Datum: root of the notch in the door's bottom rail; heights go up from there, in mm.

- Upright dividing bar in the lower half of a fretwork door.
- Its foot stands in that notch, which is right-angled, 25 wide at the mouth and rounded to 1.5 at the root.
- Its top ends at height 235, where three other bars arrive, from the left, the right and above. Each is 25 wide, 10 thick and round-faced, with a right-angled point.
- Another such bar meets it from the left at height 92, its point reaching this bar's centre line.
- A flat plywood sheet behind supports all of them.
- Load: only a hand pressed against the door.
- 900 a year.

Four bars meet at the top, and none can run through. If each ends in a right-angled point, the four close up into a cross with mitred joints, and the same point also fits the notch at the foot. So both ends are alike.

The tips are rounded to 1.5 mm to suit the cutter's radius in the notch, and the bar is 0.25 mm short overall for glue. The price is a pit about 1.5 mm across where the four tips meet.

The bar arriving at 92 mm gets a notch in the left edge, down to the centre line. That leaves half the width, which is enough because the flat back is glued to the sheet. The section is 25 x 10 mm with 10 mm rounded edges, routed from planed acacia strip to run on from its neighbours.

The model, in CadQuery:

```python
"""Long muntin, lying face up: x is the height above the datum, and +y points to the bar's left."""

from math import sqrt
import cadquery as cq

HEIGHT = 760
CLEAR_UNDER = 190
BOARD = 16
INNER_H = HEIGHT - CLEAR_UNDER - 2 * BOARD
END_GAP = 2.5
DOOR_H = INNER_H - 2 * END_GAP
BAR_W, BAR_T = 25, 10  # the frame's face has the same sizes
TIP_R = 1.5  # round points and notch roots
BAR_FIT = 0.25  # a bar is this much shorter than its place, for the glue
RAIL_Y = (DOOR_H - BAR_W) / 2
MIDDLE_Y = -19
LOWER_Y = -162


def diamonds(size, centres):
    """Squares on their points, with round corners."""
    return (
        cq.Sketch()
        .push(centres)
        .rect(size, size, angle=45)
        .reset()
        .vertices()
        .fillet(TIP_R)
    )


def notches(places):
    """Bird's mouths that reach a moulding's centre line, each at (x, side)."""
    return diamonds(BAR_W, [(x, side * BAR_W / sqrt(2)) for x, side in places])


span = RAIL_Y + MIDDLE_Y
notch_places = [(RAIL_Y + LOWER_Y, 1)]

square = (span - BAR_FIT) / sqrt(2)
flat = BAR_W / 2 - BAR_T

strip = (
    cq.Workplane("YZ")
    .moveTo(-BAR_W / 2, 0)
    .radiusArc((-flat, BAR_T), BAR_T)
    .lineTo(flat, BAR_T)
    .radiusArc((BAR_W / 2, 0), BAR_T)
    .close()
    .extrude(span)
)
ends = cq.Workplane("XY").placeSketch(diamonds(square, [(span / 2, 0)])).extrude(BAR_T)
mouths = cq.Workplane("XY").placeSketch(notches(notch_places)).extrude(BAR_T)

result = strip.intersect(ends).cut(mouths)
```
